Glue pressure tries to push a dispensing tip off its Luer cone, and we want it held. The tip has a flange 7.8 mm across and 1.5 mm thick, and below that its hub is at most 6.4 mm.

Measure from the flange's underside, upward. The valve's outlet has a male M9 x 0.75 thread from 2.5 to 7.5 mm, and a wider collar starts at 9 mm. Your part must pull the flange up until the taper is tight, and must never run out of travel on the collar. Glue at 4 bar acts on a 4.5 mm circle, about 6 N. Operators change tips by hand several times a day, wipe everything with solvent, and drop things. Quantity is 300 a year.

A small cap nut does it: a lip under the flange, and a thread above that draws it up. The 6 N from the glue is trivial, so handling and solvent decide the material. I turn it from 303 stainless and passivate it.

The lip is 1.5 mm thick with a 6.6 mm hole. The 6.4 mm hub passes, and the 7.8 mm flange rests on 0.6 mm all round. The flange also has to get in from the top: the M9 x 0.75 thread is 8.25 mm at its crests, so it does.

The thread is 6 mm long and stops 1.5 mm above the lip, which gives the tap somewhere to end. It engages all 5 mm of the male thread. The nut's top comes to 7.5 mm, 1.5 mm below the collar. Tightening can use 1 mm of that: then the flange's top, at 1.5 mm, meets the end of the outlet at 2.5 mm, and the nut's thread runs out too. So the nut never reaches the collar. Outside it is 11 mm across, with 1 mm of wall over the thread. Fingers wet with solvent or glue would slip on a smooth outside, so it has a straight knurl of 0.8 mm pitch over its whole length. The grooves are 0.35 mm deep, which leaves 0.65 mm of wall under them and blunt crests about 0.1 mm wide. I roll the knurl before the nut is bored, so that it doesn't press the thin wall in.

The model, in CadQuery:

```python
"""Tip nut. From the lip that bears under the tip's flange and draws it onto the Luer cone."""

import cadquery as cq

TIP_NUT_D, TIP_NUT_L = 11, 9
TIP_THREAD = 9
TIP_PITCH = 0.75
TIP_NUT_LIP = 1.5
TIP_NUT_HOLE = 6.6
KNURL_TEETH, KNURL_DEPTH = 43, 0.35  # a pitch of 0.8 round the outside

TIP_NUT_THREAD_L = TIP_NUT_L - TIP_NUT_LIP - 2 * TIP_PITCH

top = TIP_NUT_L - TIP_NUT_LIP
piece = (
    cq.Workplane("XY", origin=(0, 0, -TIP_NUT_LIP))
    .circle(TIP_NUT_D / 2)
    .extrude(TIP_NUT_L)
    .faces(">Z")
    .workplane(origin=(0, 0, 0))
    .cboreHole(TIP_NUT_HOLE, TIP_THREAD - TIP_PITCH, top)
    .faces(">Z")
    .workplane(origin=(0, 0, 0))
    .hole(TIP_THREAD, TIP_NUT_THREAD_L)
)

# straight knurl, in 90 degree grooves
groove = (
    cq.Workplane("XY")
    .polyline([(0.02, KNURL_DEPTH + 0.02), (-KNURL_DEPTH, 0), (0.02, -KNURL_DEPTH - 0.02)])
    .close()
    .extrude(TIP_NUT_L)
    .val()
)
knurl = (
    cq.Workplane("XY", origin=(0, 0, -TIP_NUT_LIP))
    .polarArray(TIP_NUT_D / 2, 0, 360, KNURL_TEETH)
    .eachpoint(lambda loc: groove.moved(loc), True)
)

result = piece.cut(knurl)
```
